To align a wafer, a micrometer turns the table's disc by ±2° through this lug, which stands on a flat of the disc's rim, 106.5 mm from the pivot, 29 mm wide and 8 mm high, with two M3 threads 8 mm either side of the middle. The lug carries a hardened pin, Ø4 × 18 mm, across its end at 131 mm from the pivot and at the disc's mid-height: the micrometer presses on the pin's front end, and a coil spring of Ø6 mm, guided by its rear end, pushes back with up to 18 N. A fixed bracket passes 6 mm below the pin's axis; 40 lugs a year, used indoors and dry.

The lug is a lever arm, and its length is the point: at 131 mm, 0.01 mm on the micrometer turns the disc by 0.0044°.

It is a T, 8 mm high like the disc, which leaves 2 mm over the bracket. The foot is 26 mm wide, to fit the flat, and 9 mm thick, with the screw heads sunk 3 mm. The tongue is 8 × 8 mm. From foot to pin it is 15.5 mm long and bends by 18 × 15.5³ / (3 × 69,000 × 341) = 0.001 mm, a tenth of a division, so aluminium is stiff enough. The hardened pin takes the contact that would dent it.

The pin's bore runs through the tongue. Behind, it opens into a seat of Ø6.2, 2 mm deep, that centres the spring. An M3 hole from the lug's end takes the screw that locks the pin. The outline is milled, and bore and seat are cut in line from behind.

The model, in FreeCAD:

```python
"""Angle lug. From the flat on the disc's rim."""

import FreeCAD as App
import Part
from FreeCAD import Vector

CLEAR = {2: 2.4, 2.5: 2.9, 3: 3.4, 4: 4.5, 5: 5.5, 6: 6.6}
CAP_SINK = {2: 4.3, 2.5: 5, 3: 6, 4: 8, 5: 10, 6: 11}
LUG_T, LUG_SCREWS = 8, 8
LUG_FOOT, LUG_END = 6, 6
SPRING_SEAT_D, SPRING_SEAT = 6.2, 2
GUIDE_PIN_D = 4
DISC_T = 8
DISC_FLAT = 106.5
ANGLE_X = 131
X, Y = Vector(1, 0, 0), Vector(0, 1, 0)


def about(half, middle=0):
    return middle - half, middle + half


def block(xs, ys, zs):
    size = (span[1] - span[0] for span in (xs, ys, zs))
    return Part.makeBox(*size, Vector(xs[0], ys[0], zs[0]))


def drill(d, depth, way, mouth):
    return Part.makeCylinder(d / 2, depth, mouth, way)


def counterbore(size, sunk, depth, way, mouth):
    return [
        drill(CLEAR[size], depth, way, mouth),
        drill(CAP_SINK[size], sunk, way, mouth),
    ]


def anvil_seat(x, z, way):
    """The pin's bore in a lug, with the spring's seat behind it and a grub screw from the lug's end."""
    return [
        drill(GUIDE_PIN_D, LUG_T, -Y, Vector(x, LUG_T / 2, z)),
        drill(SPRING_SEAT_D, SPRING_SEAT, -Y, Vector(x, LUG_T / 2, z)),
        drill(3, LUG_END, way, Vector(x, -SPRING_SEAT / 2, z)),
    ]


reach = ANGLE_X - DISC_FLAT
foot = block((0, LUG_FOOT + 3), about(LUG_SCREWS + 5), about(DISC_T / 2))
arm = block((0, reach + LUG_END), about(LUG_T / 2), about(DISC_T / 2))
lug = foot.fuse(arm).removeSplitter()

holes = []
for y in about(LUG_SCREWS):
    holes += counterbore(3, 3, LUG_FOOT + 3, -X, Vector(LUG_FOOT + 3, y, 0))
holes += anvil_seat(reach, 0, X)
for hole in holes:
    lug = lug.cut(hole)

result = lug.removeSplitter()
Part.show(result)
```
